A robotic mower's shell floats on four spring-centred slides. This part covers and guides one slide on the chassis deck. Datum: the shell post's axis on the deck, z up, mm.

- Slider: x ±36, y −27.4 to 39.4, 11.7 high; it must move 10 each way along x, and stop there.
- A tube, 20.6 across, rises through the slider and moves 10 each way along both x and y.
- A spring, 8 across and 24 long, lies along x at y −27.55, z 4.5; half of it lies in the slider, and this part must hold the other half.
- Two chassis bosses, 8.6 across, at (±55, 6), top at z 12, for 4.2 mm screws.
- A cup 58 across moves with the tube; its underside is at z 19.
- Load: up to 100 N, upward or sideways, when the mower is carried.
- Rain and grass fall on it. 40,000 a year.

The cap is guide, stop and roof at once, and one injection moulding does all three. PP-GF30 stays true to size in the wet, which matters with 0.3 mm of sliding play.

Its room is 92 × 67.4 mm and 12 mm high. That lets the slider travel 10 mm each way along x, holds it across, and stops it on the end walls. A bulge in one long wall takes the outer half of the spring, whose ends bear on the pocket's ends.

The roof is 3 mm thick and carries the 100 N when the mower hangs from its shell. Broad ears lead the load to two screws, 50 N each with the tube centred.

The opening is 41.6 mm square with round corners, enough for the tube's travel both ways. A rim 3 mm high runs round it and keeps water on the roof from flowing in. It ends at z 18, 1 mm under the moving cup.

The model, in FreeCAD:

```python
"""Holder cap."""

import math
import FreeCAD as App
import Part
from FreeCAD import Vector

WALL = 3
DRAFT = 0.6  # ribs, bosses and pockets
BOSS = 8.6
CLEAR = 4.8
LEAD_IN = 0.6  # at the mouths of seats
FLOAT = 10
SLIDE_PLAY = 0.3
HOLDER_WALL = 2.4
FOOT, FOOT_HIGH, SLIDER_REACH = (-15, 15, -11, 27), 9, 36
WINDOW, CENTRING_D = 24, 8  # the centring springs' length and diameter
CAP_SCREWS, CAP_RIM = [(x, 6) for x in (-55, 55)], (2, 3)  # the rim round its window: width, height
SLEEVE_D = 20.4


def grown(height, draft):
    return abs(height) * math.tan(math.radians(draft))


def rounded(x0, x1, y0, y1, z, radius=0):
    """A closed rectangle at height z; its corners take one radius."""
    corners = [Vector(x0, y0, z), Vector(x1, y0, z), Vector(x1, y1, z), Vector(x0, y1, z)]
    if not radius:
        return Part.makePolygon(corners + corners[:1])
    turns = []
    for k, corner in enumerate(corners):
        back = (corners[k - 1] - corner).normalize()
        on = (corners[(k + 1) % 4] - corner).normalize()
        turns.append((corner + back * radius,
                      corner + (back + on) * (radius * (1 - math.sqrt(0.5))),
                      corner + on * radius))
    edges = []
    for turn, following in zip(turns, turns[1:] + turns[:1]):
        edges.append(Part.Arc(*turn).toShape())
        edges.append(Part.LineSegment(turn[-1], following[0]).toShape())
    return Part.Wire(edges)


def pad(x0, x1, y0, y1, root, tip, radius=0, draft=DRAFT):
    """A block, rib or pocket along z: these sizes at its tip, and wider toward its root."""
    more = grown(tip - root, draft)
    return Part.makeLoft([rounded(x0 - more, x1 + more, y0 - more, y1 + more, root, radius and radius + more),
                          rounded(x0, x1, y0, y1, tip, radius)], True, True)


def wider(box, by):
    return box[0] - by, box[1] + by, box[2] - by, box[3] + by


def sunk(box, root, tip, radius):
    """A block that has these sizes at its root, and narrows toward its tip."""
    return pad(*wider(box, -grown(tip - root, DRAFT)), root, tip, radius)


def rib(start, end, root, tip, thick):
    """A rib from one point of the plan to another."""
    way = end - start
    turn = App.Rotation(Vector(0, 0, 1), math.degrees(math.atan2(way.y, way.x)))
    return pad(0, way.Length, -thick / 2, thick / 2, root, tip).transformed(App.Placement(start, turn).toMatrix())


HALF_POCKET = CENTRING_D / 2 + SLIDE_PLAY / 2
SLIDER_ROOM = (FOOT[0] - SLIDE_PLAY, FOOT[1] + SLIDE_PLAY, FOOT[2] - FLOAT, FOOT[3] + FLOAT)
SLIDER = (-SLIDER_REACH, SLIDER_REACH, SLIDER_ROOM[2] - HOLDER_WALL - CENTRING_D / 2, SLIDER_ROOM[3] + HOLDER_WALL)
SLIDER_TOP = FOOT_HIGH + SLIDE_PLAY + HOLDER_WALL
CAP_ROOM = (SLIDER[0] - FLOAT, SLIDER[1] + FLOAT, SLIDER[2] - SLIDE_PLAY, SLIDER[3] + SLIDE_PLAY)
X_SPRING_AT = (0, SLIDER[2] - SLIDE_PLAY / 2)
X_WINDOW = (X_SPRING_AT[0] - WINDOW / 2, X_SPRING_AT[0] + WINDOW / 2,
            X_SPRING_AT[1] - HALF_POCKET, X_SPRING_AT[1] + HALF_POCKET)


def spring_pocket(window, top):
    """Open below, with a lead-in for the squeezed spring."""
    return [pad(*window, 0, top), pad(*window, 0, LEAD_IN + 0.2, draft=45)]


def make_holder_cap():
    ceiling, reach, (rim, high) = SLIDER_TOP + SLIDE_PLAY, SLEEVE_D / 2 + FLOAT + 0.6, CAP_RIM
    top, opening = ceiling + WALL, (-reach, reach, -reach, reach)
    solids = [sunk(wider(room, WALL - SLIDE_PLAY), top, SLIDE_PLAY, radius)
              for room, radius in ((CAP_ROOM, 3), (X_WINDOW, 2))]
    for x, y in CAP_SCREWS:
        solids.append(Part.makeCylinder((BOSS + 1.4) / 2, top - ceiling, Vector(x, y, ceiling)))
        solids.append(rib(Vector(x * 0.7, y, 0), Vector(x, y, 0), top, ceiling, BOSS + 1))
    solids.append(pad(*wider(opening, rim), top - 1, top + high, SLEEVE_D / 2 + rim))
    cap = solids[0].multiFuse(solids[1:]).removeSplitter()

    pockets = [pad(*CAP_ROOM, 0, ceiling), *spring_pocket(X_WINDOW, ceiling),
               pad(*opening, ceiling - 1, top + high, SLEEVE_D / 2)]
    for x, y in CAP_SCREWS:
        pockets.append(Part.makeCylinder(CLEAR / 2, top + high, Vector(x, y, 0)))
    for pocket in pockets:
        cap = cap.cut(pocket)
    return cap.removeSplitter()


result = make_holder_cap()
Part.show(result)
```
